A belt drives the hollow input of a reducer in a robot's wrist. Design the driven pulley. Distances are from the end face of the reducer's input, outward positive.

- Input: 42 across for 5.6 back from its end, six M3 threads on a 35.5 circle, 5.6 deep. The reducer's fixed case begins at −6.
- Belt: round-tooth, 5 mm pitch, 9 wide, its middle at +1.5. It comes from a 25-tooth pulley with rims on both sides. The speed is to drop 1.6 times.
- A cover closes the space at +11.5.
- Torque 2.8 N m at peak, speed 1850 rpm.
- The belt must slip on sideways.
- Sealed, dry space.
- 300 a year.

The ratio gives 25 × 1.6 = 40 teeth, which is 62.5 mm over the tips. Peak pull in the belt is only 2.8 N m / 31.8 mm = 88 N, so 6061 is strong enough and keeps the spinning mass low.

The belt runs almost level with the end of the input. The pulley therefore reaches back over it: a recess 42 mm wide and 5 mm deep centres it on the input and stops 1 mm short of the fixed case. The face is 13 mm wide, 2 mm more than the belt on each side. It needs no rims, because the motor's pulley has them, and the belt slides on from outside.

Six M3 heads sink 3 mm deep, which leaves 5 mm of metal under them and 5 mm of thread for a 10 mm screw. A 24 mm hole lightens the middle. The blank is turned from bar, then the grooves are milled.

The model, in build123d:

```python
"""J5 pulley. z = 0 is its inner end, 5 behind the end face of the reducer's input; +z points outward."""

import math
from typing import NamedTuple
from build123d import *

DRAFT = 1.2
LEAD_IN = 0.5
PITCH = {3: 0.5, 4: 0.7, 5: 0.8, 6: 1, 8: 1.25, 10: 1.5, 12: 1.75}
TAP_DRILL = {3: 2.5, 4: 3.3, 5: 4.2, 6: 5, 8: 6.8, 10: 8.5, 12: 10.2}
CLEAR = {3: 3.4, 4: 4.5, 5: 5.5, 6: 6.6, 8: 9, 10: 11, 12: 13.5}
SINK_D = {3: 6.5, 4: 8, 5: 10, 6: 11, 8: 14, 10: 18, 12: 20}
J5_IN_D = 42
J5_IN_CIRCLE = 35.5
BELT_PITCH = 5
BELT_LAND = 0.57
LARGE_TEETH = 40
GROOVE_WIDTH = 3.2
GROOVE_DEPTH = 2.2
WAYS = {"+X": Vector(1, 0, 0), "-X": Vector(-1, 0, 0), "+Y": Vector(0, 1, 0), "-Y": Vector(0, -1, 0), "+Z": Vector(0, 0, 1), "-Z": Vector(0, 0, -1)}


def point(way, level, u=0, v=0):
    """The point at level along an axis; u and v are the other two coordinates, in the order x, y, z."""
    return Vector({"X": (level, u, v), "Y": (u, level, v), "Z": (u, v, level)}[way[-1]])


def across(way, level=0):
    return {"X": Plane.YZ.offset(level), "Y": Plane.XZ.offset(-level), "Z": Plane.XY.offset(level)}[way[-1]]


def facing(way, level, u=0, v=0, turn=0):
    """A place whose z looks along way, and whose x lies turn degrees from u toward v."""
    return Location(Plane(point(way, level, u, v), x_dir=point(way, 0, *polar(1, turn)), z_dir=WAYS[way]))


def polar(r, angle, centre=(0, 0)):
    return centre[0] + r * math.cos(math.radians(angle)), centre[1] + r * math.sin(math.radians(angle))


def ring(d, count, start=0, centre=(0, 0)):
    return [polar(d / 2, start + 360 * k / count, centre) for k in range(count)]


def outline(circles):
    """The face inside a band drawn anticlockwise round circles (u, v, r); a circle with r below 0 presses in from outside."""
    if len(circles) == 1:
        return Face(Wire.make_circle(circles[0][2], Plane.XY.shift_origin((*circles[0][:2], 0))))
    pairs = list(zip(circles, [*circles[1:], circles[0]]))
    normals = [math.degrees(math.atan2(b[1] - a[1], b[0] - a[0]) - math.acos((a[2] - b[2]) / math.dist(a[:2], b[:2]))) for a, b in pairs]
    edges = []
    for k, (a, b) in enumerate(pairs):
        turn = (normals[k] - normals[k - 1]) % 360 - 360 * (a[2] < 0)
        edges.append(Edge.make_three_point_arc(*(polar(a[2], normals[k - 1] + turn * f, a) for f in (0, 0.5, 1))))
        edges.append(Edge.make_line(polar(a[2], normals[k], a), polar(b[2], normals[k], b)))
    return Face(Wire(edges))


def slab(axis, circles, low, high, parting=None, rounds=(0, 0), draft=DRAFT):
    """An outline extruded along an axis; with a parting it tapers away from there. rounds: the edge radius at each end."""
    halves = []
    for end, sign, radius in ((low, "-", rounds[0]), (high, "+", rounds[1])):
        start, way = low if parting is None else parting, WAYS[sign + axis]
        if end != start:
            face = across(axis, start) * outline(circles)
            face = face if face.normal_at().dot(way) > 0 else -face
            half = Solid.extrude(face, way * abs(end - start)) if parting is None else Solid.extrude_taper(face, way * abs(end - start), draft)
            halves.append(half.fillet(radius, half.faces().sort_by(Axis((0, 0, 0), way))[-1].edges()) if radius else half)
    return halves[0].fuse(halves[1]) if len(halves) == 2 else halves[0]


def profile(points):
    """A half section in the plane XZ, through (radius, height); a third number rounds that corner."""
    face = Face(Wire.make_polygon([(p[0], 0, p[1]) for p in points]))
    for p in points:
        if len(p) == 3:
            face = face.fillet_2d(p[2], [face.vertices().sort_by_distance((p[0], 0, p[1]))[0]])
    return face


def round_body(points, at=Location()):
    return at * Solid.revolve(profile(points), 360, Axis.Z)


class Holes(NamedTuple):
    """Holes that open toward way at level. kind: "drill", "flat" (a counterbore or spot face), "ream" or "tap" (d is the thread).
    above: how far the tool also clears over level; drilled: the depth of a tap's core hole, if it isn't the usual one."""
    name: str
    kind: str
    way: str
    level: float
    at: list
    d: float
    depth: float
    above: float = 0
    drilled: float = 0
    pitch: float = 0

    @property
    def thread_pitch(self):
        return self.pitch or PITCH[self.d]

    @property
    def core_d(self):
        return self.d - self.pitch if self.pitch else TAP_DRILL[self.d]

    @property
    def core_depth(self):
        return self.drilled or self.depth + math.ceil(2.5 * self.thread_pitch)

    def solids(self):
        r, steps = self.d / 2, []
        if self.kind == "tap":
            steps = [(self.core_d / 2, -self.depth), (self.core_d / 2, -self.core_depth)]
        last = steps[-1] if steps else (r, -self.depth)
        tip = last[1] - (self.kind != "flat") * last[0] * math.tan(math.radians(20))
        tool = round_body([(0, self.above), (r, self.above), (r, -self.depth), *steps, (0, tip)])
        return [facing(self.way, self.level, *p) * tool for p in self.at]


def machine(features):
    """Takes seats and holes out of the part that is being built, one feature after the other."""
    for feature in features:
        add(feature.solids(), mode=Mode.SUBTRACT)


def through(name, thick, at, screw):
    return Holes(name, "drill", "+Z", thick, at, CLEAR[screw], thick + 1)


def sunk(name, thick, at, screw, deep=0):
    """A through hole with a counterbore that hides the screw's head."""
    return [through(name, thick, at, screw), Holes(name + ", counterbores", "flat", "+Z", thick, at, SINK_D[screw], deep or screw + 0.5)]


def turned(points, cuts=()):
    with BuildPart() as piece:
        revolve(profile(points), Axis.Z)
        machine(cuts)
    return piece.part


def stepped(outside, inside=()):
    """The half section of a turned piece, from its steps (diameter, from, to) outside and inside. Ends and outer shoulders get a lead-in."""
    def run(steps, sign):
        points = []
        for k, (d, low, high) in enumerate(steps):
            r = d / 2
            points += [(r - sign * LEAD_IN, low), (r, low + LEAD_IN)] if k == 0 or sign * (d - steps[k - 1][0]) > 3 * LEAD_IN else [(r, low)]
            points += [(r, high - LEAD_IN), (r - sign * LEAD_IN, high)] if k == len(steps) - 1 or sign * (d - steps[k + 1][0]) > 3 * LEAD_IN else [(r, high)]
        return points
    return run(outside, 1) + (run(inside, -1)[::-1] if inside else [(0, outside[-1][2]), (0, outside[0][1])])


def pitch_radius(teeth):
    return teeth * BELT_PITCH / (2 * math.pi)


LARGE_D, LARGE_FACE = round(2 * (pitch_radius(LARGE_TEETH) - BELT_LAND) - 0.02, 1), 13


def grooves(teeth, d, low, high):
    """The grooves of an HTD 5M pulley, one of them on +x."""
    groove = slab("Z", [(d / 2 - GROOVE_DEPTH + GROOVE_WIDTH / 2, 0, GROOVE_WIDTH / 2), (d / 2 + 1, 0, GROOVE_WIDTH / 2)], low, high)
    return [Rot(0, 0, 360 * k / teeth) * groove for k in range(teeth)]


J5_PULLEY_SKIRT = 5
J5_PULLEY_SCREWS = ring(J5_IN_CIRCLE, 6)
J5_PULLEY = (stepped([(LARGE_D, 0, LARGE_FACE)], [(J5_IN_D, 0, J5_PULLEY_SKIRT), (24, J5_PULLEY_SKIRT, LARGE_FACE)]), sunk("screws", LARGE_FACE, J5_PULLEY_SCREWS, 3, 3))
section_and_cuts = J5_PULLEY
low = 0
face = LARGE_FACE

with BuildPart() as wheel:
    add(turned(*section_and_cuts))
    add(grooves(LARGE_TEETH, LARGE_D, low - 0.2, low + face + 0.2), mode=Mode.SUBTRACT)

result = wheel.part
```
